- Closes a grease-filled spur gearbox, and holds the far bearings of its two shafts.
- Datum: output shaft axis; x across, z up. The layshaft's axis is at x = -31.6, z = 0.
- The case's open face runs from x = -85 to 31 and z = -34.5 to 30.5, with 5 mm corners.
- The case stands on a flat floor at z = -34.5 and carries a shelf at z = 30.5; both run on past the cover.
- In that face: M3 threads 8 mm deep at (25, -27), (25, 24), (-79, -27) and (-79, 24); 3 mm dowels, standing out 5 mm, at (-16, -29.5) and (-79, 8).
- Bearings: 8 x 16 x 5 with a flange 18 x 1.1 on the gear side, so 3.9 mm lies in the seat.
- The output shaft, 8 mm thick, runs on through the cover; a 19 mm coupling turns on it, 6.8 mm from the case's open face.
- Up to 135 N on a bearing, in either direction.
- The shafts must run true to seats in the case.
- A technician must be able to take it off and refit it.
- Yearly need: 150.

Both shafts depend on where this plate sits, so location comes first. One dowel fits a 3 mm hole. The other fits a slot 3.02 mm wide and 4.4 mm long that points at the first: it stops rotation, but a small error in dowel spacing cannot jam the cover.

I mill it from 6061 plate, the two bearing seats and the dowel holes in one set-up, so their spacing does not depend on re-clamping. The seats are bored 16 H7 right through, with 0.3 mm lead-ins.

The plate is 6 mm thick. That takes the 3.9 mm of bearing with 2.1 mm over, and gives the dowels their full 5 mm. It ends 0.8 mm short of the coupling, so it cannot grow much thicker. Seat pressure is tiny: 135 / (16 x 3.9) = 2 MPa. Four 3.4 mm holes pass the M3 screws with play, so that only the dowels locate. The outline matches the case at both sides, but its bottom and top edges lie 0.3 mm further in, at z = -34.2 and 30.2. Flush with the case, they would have no clearance to the floor and the shelf: a cover that sits slightly low or high would keep the case from seating on the floor, or the shelf from seating on the case.

CAD program (build123d, mm):

```python
"""Gear cover. One dowel sits in a hole and the other in a slot that points to it."""

import math
from build123d import *

TYRE_D = 160
AXLE_Z = TYRE_D / 2
LEAD_IN = 0.3
SHEET = 2.5
TUB_Z = 43
TUB_FLOOR = TUB_Z + SHEET
MODULE = 0.8
PINION_TEETH = 17
WHEEL_TEETH = 62
GEAR_CENTRES = MODULE * (PINION_TEETH + WHEEL_TEETH) / 2
CASE_WALL = 6
SHELF_Z = 110.5
COVER_GAP = 0.3  # from the cover to floor and shelf, which only the case may touch
CASE_SCREWS, CASE_DOWELS = [(25, -27), (25, 24), (-79, -27), (-79, 24)], [(-16, -29.5), (-79, 8)]
X, Y, Z = Vector(1, 0, 0), Vector(0, 1, 0), Vector(0, 0, 1)
CUT = Mode.SUBTRACT


def at(point, way=Z, x_dir=None):
    """The place at a point, with its z axis along way."""
    return Location(Plane(point, x_dir=x_dir or (Y if abs(Vector(way).normalized().X) > 0.99 else X), z_dir=way))


def outline(points):
    """A sketch through corners (a, b), or (a, b, radius) where they are rounded."""
    turn = sum(p[0] * q[1] - q[0] * p[1] for p, q in zip(points, [*points[1:], points[0]]))
    with BuildSketch(mode=Mode.PRIVATE) as sketch:
        Polygon(*[p[:2] for p in (points if turn > 0 else points[::-1])], align=None)
        for p in points:
            if len(p) > 2:
                fillet(sketch.vertices().sort_by_distance((p[0], p[1], 0))[0], p[2])
    return sketch.sketch


def rounded(a0, a1, b0, b1, radius):
    return [(a0, b0, radius), (a1, b0, radius), (a1, b1, radius), (a0, b1, radius)]


def prism(axis, points, start, end, mode=Mode.ADD, taper=0):
    """Extrudes an outline along "x" (corners y, z), "y" (x, z) or "z" (x, y)."""
    plane, way = {"x": (Plane.YZ, X), "y": (Plane.XZ, Y), "z": (Plane.XY, Z)}[axis]
    extrude(Pos(way * start) * (plane * outline(points)), abs(end - start), dir=way * math.copysign(1, end - start), taper=taper, mode=mode)


def bosses(points, way, d, length, mode=Mode.ADD):
    with Locations(*[at(p, way) for p in points]):
        Cylinder(d / 2, length, align=(Align.CENTER, Align.CENTER, Align.MIN), mode=mode)


def holes(points, way, d, depth):
    bosses(points, way, d, depth, CUT)


def turned(points, mode=Mode.ADD, place=Location()):
    """Revolves an outline of corners (radius, z)."""
    revolve(place * (Plane.XZ * outline(points)), Axis.Z.located(place), mode=mode)


def seat(point, way, d, depth):
    """An H7 bore for bearings or bushes, with a lead-in at each end."""
    r = d / 2
    turned([(0, 0), (r + LEAD_IN, 0), (r, LEAD_IN), (r, depth - LEAD_IN), (r + LEAD_IN, depth), (0, depth)], CUT, at(point, way))


def case_plate(depth, gap=0):
    """Outline and bearing seats of the gear case and its cover, about the output shaft; bottom and top come in by the gap."""
    prism("y", rounded(-85, 31, TUB_FLOOR - AXLE_Z + gap, SHELF_Z - AXLE_Z - gap, 5), 0, depth)
    for x in (0, -GEAR_CENTRES):
        seat((x, 0, 0), Y, 16, CASE_WALL)


DOWEL_LINE = (Vector(CASE_DOWELS[1]) - Vector(CASE_DOWELS[0])).normalized()
DOWEL_SLOT = [(*tuple(Vector(CASE_DOWELS[1]) + DOWEL_LINE * a + Z.cross(DOWEL_LINE) * b)[:2], r) for a, b, r in rounded(-2.2, 2.2, -1.51, 1.51, 1.4)]

with BuildPart() as cover:
    case_plate(CASE_WALL, COVER_GAP)
    holes([(x, 0, z) for x, z in CASE_SCREWS], Y, 3.4, CASE_WALL)
    holes([(x, 0, z) for x, z in CASE_DOWELS[:1]], Y, 3, CASE_WALL)
    prism("y", DOWEL_SLOT, 0, CASE_WALL, CUT)

result = cover.part
```
